- Floor of a 45 kg indoor robot; 20 a year.
- Datum: robot's centre, x rearward, y sideways; top face 30 above ground.
- Skirt above: 700x450, corners R48, recessed 30 over the sides' middle 364 and ends' middle 144 by 50 mm R20 steps. M3: (±135,±186.5), (±311.5,±61), (±267,±216.5), (±341.5,±149.5).
- Posts, 3.5 screws: (±342.9,±184.2), (±309.2,±217.9), (±188.5,±188.5), (±225.5,±218.5), (±313.5,±78.5), (±343.5,±115.5).
- Frame, M5: (−135,±128), (−190,±128). Springs, M5, 285 N: (−162.5,±128).
- Pivot blocks (−100,±145): M5 at ±13,±18; 5 mm dowels at 0,±18.
- Wheels 140x32 at (0,±163), axle 70 up, dipping 8; 66 mm flange inboard, to y ±115.
- Castors sweep R63 at (−272,±148), shifting 3 aft; R46 at (289,±164). M6 pillars: (327,±202), (251,±202), (265,±113), (327,±126).
- M4 units: (−114,±93), (−218,±93), (±8,±61), (29,91), (79,91), (123,±135), (227,±135), (105,159), (155,159), (91,−159), (169,−159), (275,16), (275,94).
- M8 sensors: (−325,±201), (318,±100). M3 scanner: (−310,±15), air beside it. M4 earth: (207,186).

Nearly everything here is a hole in one plane, so the plate is laser-cut in one piece from 3 mm S235 and powder coated. Steel puts its weight low, where it steadies the robot. The outline stays 1 mm inside the skirt.

The wheel notches are 136 long and start 4 mm inboard of the tyre. With the axle dipped by 8, the tyre still clears their ends by about 5 mm. A narrower notch, 40 wide, runs further in, because the 66 mm flange then reaches about 1 mm below the top face.

The front castor openings are 128 across and stretched by 3 for the shift aft; the rear ones are 95 round. Each pivot block gets one round dowel hole and one slot along y. The pair fixes its angle without demanding an exact dowel pitch.

Units that are screwed from above get holes for M4 clinch nuts, so no one has to hold a nut underneath. Two notches beside the scanner let air in.

The robot's 230 V side is earthed on this plate, and the frame and mast are earthed through it. A coat all over would cut them off. So before coating, the top face is masked 30 mm round at the frame's four M5 holes, and 12 mm round at the earth stud. The frame's uprights are 20 mm square, about 27 across the corners, and no corner may stand on the coat. The holes for the stud and the clinch nuts are masked too, with the underside 10 mm round them, as these are pressed in from below and must bite into bare steel. Any bare steel that still shows after assembly is touched up with paint against rust.

The model, in CadQuery:

```python
"""Floor plate. z = 0 is its underside, 27 above the ground; x points rearward and y to the robot's right."""

import math
import cadquery as cq

CLEAR = {3: 3.4, 4: 4.5, 5: 5.5, 6: 6.6, 8: 8.4}  # clearance holes, ISO 273
CLINCH = {3: (4.2, 6.3, 1.5), 4: (5.4, 7.9, 2), 5: (6.4, 8.7, 2), 6: (8.7, 11, 4)}  # self-clinching nuts: hole, body, height
LENGTH, WIDTH, CORNER_R = 700, 450, 48
RECESS, STEP_L, STEP_R = 30, 50, 20
SIDE_L, END_L = 364, 144
SIDE_Y, END_X = WIDTH / 2 - RECESS, LENGTH / 2 - RECESS
CORNER_X, CORNER_Y = LENGTH / 2 - CORNER_R, WIDTH / 2 - CORNER_R
LOBE_SIDE_L = CORNER_X - SIDE_L / 2 - STEP_L
LOBE_END_L = CORNER_Y - END_L / 2 - STEP_L
FLOOR_T, FLOOR_INSET = 3, 1
SHEET_T = 1.5
SCREW_LINE = 8.5
FLANGE = 18
ARCH_W = 100
SKIRT_SCREW_X = 135
END_SCREW_Y = 61
BOSS_IN = 6.5
BOSS_ANGLE = 10
POST_CLEAR = 4
PROFILE_20 = (20, 6.2, 1.8, 6, 11, 1.5, 4.2, 1.5)
BAR = PROFILE_20[0]
RAIL_Y = 128
UPRIGHT_X = (135, 190)
PIVOT_X = -100
PLATE_T = 5
PLATE_GAP = 3
PLATE_Y = RAIL_Y - BAR / 2 - PLATE_GAP - PLATE_T
BLOCK = (40, 52, 40)
BLOCK_SCREWS = (26, 36)
DOWEL_HOLE = 5.2
DOWEL_SLOT = 7
BUSH_FLANGE_T = 1
JOURNAL_AT = PLATE_T + PLATE_GAP
BLOCK_Y = PLATE_Y + JOURNAL_AT + BUSH_FLANGE_T + BLOCK[1] / 2
SPRING_X = -sum(UPRIGHT_X) / 2
WHEEL_W = 32
TRACK = 326
WHEEL_NOTCH, WHEEL_GAP, PULLEY_NOTCH = 136, 4, 40  # in the floor plate
FRONT_CASTOR_AT = (-272, 148)
FRONT_OPENING = 128
REAR_CASTOR_AT = (289, 164)
REAR_OPENING = 95
OPENING_SWING = 3  # a front wheel moves aft as its rocker dips
MOUNT_PILLARS = ((38, 38), (-38, 38), (-24, -51), (38, -38))
CLIFF_SENSOR = (8, 44)
CLIFF_AT = ((-325, 201), (318, 100))
SCANNER_X = -310
SCANNER_HOLES = 30
SCANNER_SEAT = 52
BATTERY = (200, 164, 94)
BATTERY_PLAY = 0.5
STRAP_X = (-114, -218)
STRAP_HALF = BATTERY[1] / 2 + BATTERY_PLAY + SHEET_T
STRAP_SCREW_Y = STRAP_HALF + 9
INVERTER_X = 175
INVERTER_HOLES = (104, 270)
DRIVER_HOLES = (16, 122)
BAY_Y = 159
BAY_UNIT_X = 130
CONTACTOR_HOLES = 50
DRIVE_CONTACTOR_AT = (54, 91)
FUSE_HOLES = 78
RELEASE_BATTERY_AT = (275, 55)
EARTH_AT = (207, 186)
EARTH_STUD = (4, 10)
QUADRANTS = ((-1, -1), (-1, 1), (1, -1), (1, 1))


def corners(pitch_x, pitch_y, centre=(0, 0)):
    return [(centre[0] + sx * pitch_x / 2, centre[1] + sy * pitch_y / 2) for sx, sy in QUADRANTS]


def pair(pitch, centre=(0, 0)):
    return [(centre[0] + s * pitch / 2, centre[1]) for s in (-1, 1)]


def polar(radius, angle):
    return radius * math.cos(math.radians(angle)), radius * math.sin(math.radians(angle))


def in_quadrants(points):
    """These points of one quadrant, mirrored into all four."""
    return [(sx * x, sy * y) for x, y in points for sx, sy in QUADRANTS]


CORNER_BOSSES = [polar(CORNER_R - BOSS_IN, a) for a in (BOSS_ANGLE, 90 - BOSS_ANGLE)]
STEP_BOSSES = [(BOSS_IN, -BOSS_IN), (STEP_L - BOSS_IN, RECESS - BOSS_IN)]
POST_SCREWS = in_quadrants(
    [(CORNER_X + x, CORNER_Y + y) for x, y in CORNER_BOSSES]
    + [(SIDE_L / 2 + along, SIDE_Y + out) for along, out in STEP_BOSSES]
    + [(END_X + out, END_L / 2 + along) for along, out in STEP_BOSSES])
SKIRT_SCREWS = in_quadrants([
    (SKIRT_SCREW_X, SIDE_Y - SCREW_LINE),
    (END_X - SCREW_LINE, END_SCREW_Y),
    (CORNER_X - LOBE_SIDE_L / 2, WIDTH / 2 - SCREW_LINE),
    (LENGTH / 2 - SCREW_LINE, CORNER_Y - LOBE_END_L / 2)])
UPRIGHTS = [(-x, s * RAIL_Y) for x in UPRIGHT_X for s in (-1, 1)]
SPRINGS = [(SPRING_X, s * RAIL_Y) for s in (1, -1)]  # right, left
CASTORS = [(x, s * y) for x, y in (FRONT_CASTOR_AT, REAR_CASTOR_AT) for s in (-1, 1)]  # front left, front right, rear left, rear right
PILLARS = [(REAR_CASTOR_AT[0] + x, s * (REAR_CASTOR_AT[1] + y)) for s in (-1, 1) for x, y in MOUNT_PILLARS]
CLIFFS = [(x, s * y) for x, y in CLIFF_AT for s in (-1, 1)]
SCANNER_SCREWS = [(SCANNER_X, s * SCANNER_HOLES / 2) for s in (-1, 1)]
BLOCKS = [(PIVOT_X, s * BLOCK_Y) for s in (1, -1)]  # right, left
STRAP_SCREWS = [(x, s * STRAP_SCREW_Y) for x in STRAP_X for s in (-1, 1)]
UNIT_SCREWS = corners(*DRIVER_HOLES) + pair(CONTACTOR_HOLES, DRIVE_CONTACTOR_AT) + corners(*INVERTER_HOLES, (INVERTER_X, 0))
BAY_SCREWS = pair(CONTACTOR_HOLES, (BAY_UNIT_X, BAY_Y)) + pair(FUSE_HOLES, (BAY_UNIT_X, -BAY_Y))
RELEASE_SCREWS = [(RELEASE_BATTERY_AT[0], RELEASE_BATTERY_AT[1] + s * FUSE_HOLES / 2) for s in (-1, 1)]
FLOOR_NUTS = STRAP_SCREWS + UNIT_SCREWS + BAY_SCREWS + RELEASE_SCREWS


def base_outline():
    run = (STEP_L - RECESS) / 2
    quarter = [(END_X, END_L / 2 + run), (LENGTH / 2, END_L / 2 + run + RECESS), (LENGTH / 2, WIDTH / 2),
               (SIDE_L / 2 + run + RECESS, WIDTH / 2), (SIDE_L / 2 + run, SIDE_Y)]
    half = quarter + [(-x, y) for x, y in reversed(quarter)]
    points = half + [(-x, -y) for x, y in half]

    def at_corner(v):
        return abs(v.X) > CORNER_X + 1 and abs(v.Y) > CORNER_Y + 1

    outline = cq.Wire.makePolygon([cq.Vector(x, y) for x, y in points], close=True)
    outline = outline.fillet2D(STEP_R, [v for v in outline.Vertices() if not at_corner(v)])
    return outline.fillet2D(CORNER_R, [v for v in outline.Vertices() if at_corner(v)])


def rounded_openings(points, length, width):
    return cq.Workplane("XY").pushPoints(points).rect(length, width).extrude(FLOOR_T).edges("|Z").fillet(WHEEL_GAP)


sides = [(0, SIDE_Y), (0, -SIDE_Y)]
inlets = [(-END_X, s * (ARCH_W + SCANNER_SEAT) / 4) for s in (-1, 1)]

# Masked before coating: the top 30 round at the uprights and 12 round at the earth stud,
# and the holes of stud and clinch nuts with the underside 10 round them
plate = (
    cq.Workplane("XY")
    .newObject([base_outline()])
    .toPending()
    .offset2D(-FLOOR_INSET)
    .extrude(FLOOR_T)
    .cut(rounded_openings(sides, WHEEL_NOTCH, 2 * (SIDE_Y - (TRACK - WHEEL_W) / 2 + WHEEL_GAP)))
    .cut(rounded_openings(sides, PULLEY_NOTCH, 2 * (SIDE_Y - PLATE_Y)))
    .cut(rounded_openings(inlets, 2 * FLANGE, (ARCH_W - SCANNER_SEAT) / 2))  # air inlets beside the scanner
    .pushPoints([(x + OPENING_SWING / 2, y) for x, y in CASTORS[:2]])
    .slot2D(OPENING_SWING + FRONT_OPENING, FRONT_OPENING)
    .cutThruAll()
    .pushPoints([(x, y + BLOCK_SCREWS[1] / 2) for x, y in BLOCKS])
    .slot2D(DOWEL_SLOT, DOWEL_HOLE, 90)
    .cutThruAll()
)

for points, diameter in (
    (SCANNER_SCREWS, CLEAR[3]),
    (CLIFFS, CLEAR[CLIFF_SENSOR[0]]),
    (CASTORS[2:], REAR_OPENING),
    ([point for block in BLOCKS for point in corners(*BLOCK_SCREWS, block)], CLEAR[5]),
    ([(x, y - BLOCK_SCREWS[1] / 2) for x, y in BLOCKS], DOWEL_HOLE),
    (PILLARS, CLEAR[6]),
    (UPRIGHTS + SPRINGS, CLEAR[5]),
    (POST_SCREWS, POST_CLEAR),
    (SKIRT_SCREWS, CLEAR[3]),
    (FLOOR_NUTS, CLINCH[4][0]),
    ([EARTH_AT], EARTH_STUD[0]),
):
    plate = plate.pushPoints(points).circle(diameter / 2).cutThruAll()

result = plate
```
